A flat steel ring, 6.35 mm thick, sits on top of an upright round collar of 4.76 mm sheet and overhangs it by 65 mm. Someone will rest a 100 kg net on its outer edge, and the thin collar should not have to take the bending alone. Sixteen supports stand under the ring, evenly spaced.

Take as datum the corner where the ring's underside meets the collar's outside; the two are square to each other. The supports are welded to both. The space below is free for 270 mm. Hands reach in here, and rain and tank water run down over everything, so it has to be easy to paint. At 20 tanks a year that makes 320 pieces.

A triangle in the corner turns the ring's bending into a push and a pull on the collar. The net gives 1 kN × 65 mm = 65 N·m. With 82 mm of height, and the forces about two thirds of that apart, the collar sees roughly 1.2 kN; at half the height it would be twice that on thin sheet.

Along the ring the piece runs 62 mm, 3 mm short of the edge, which leaves a place for the weld to end. Both tips are cut off blunt, 5 mm wide, because a knife-sharp tip burns away in welding and holds no paint.

I use 6.35 mm S235, the same thickness as the ring. The pieces are nested and laser-cut, and 320 small blanks are quicker to tumble than to dress by hand.

CAD program (build123d, mm):

```python
"""Rim gusset."""

from build123d import *

T6 = 6.35
RIM_W = 65
GUSSET_H = 82


def outline(*points, mode=Mode.ADD):
    """A polygon in the open sketch, whichever way round its points are listed."""
    area = sum(a[0] * b[1] - b[0] * a[1] for a, b in zip(points, points[1:] + points[:1]))
    Polygon(*(points if area > 0 else points[::-1]), align=None, mode=mode)


with BuildPart() as gusset:
    with BuildSketch():
        outline((0, 0), (RIM_W - 3, 0), (RIM_W - 3, -5), (5, -GUSSET_H), (0, -GUSSET_H))
    extrude(amount=T6)

result = gusset.part
```
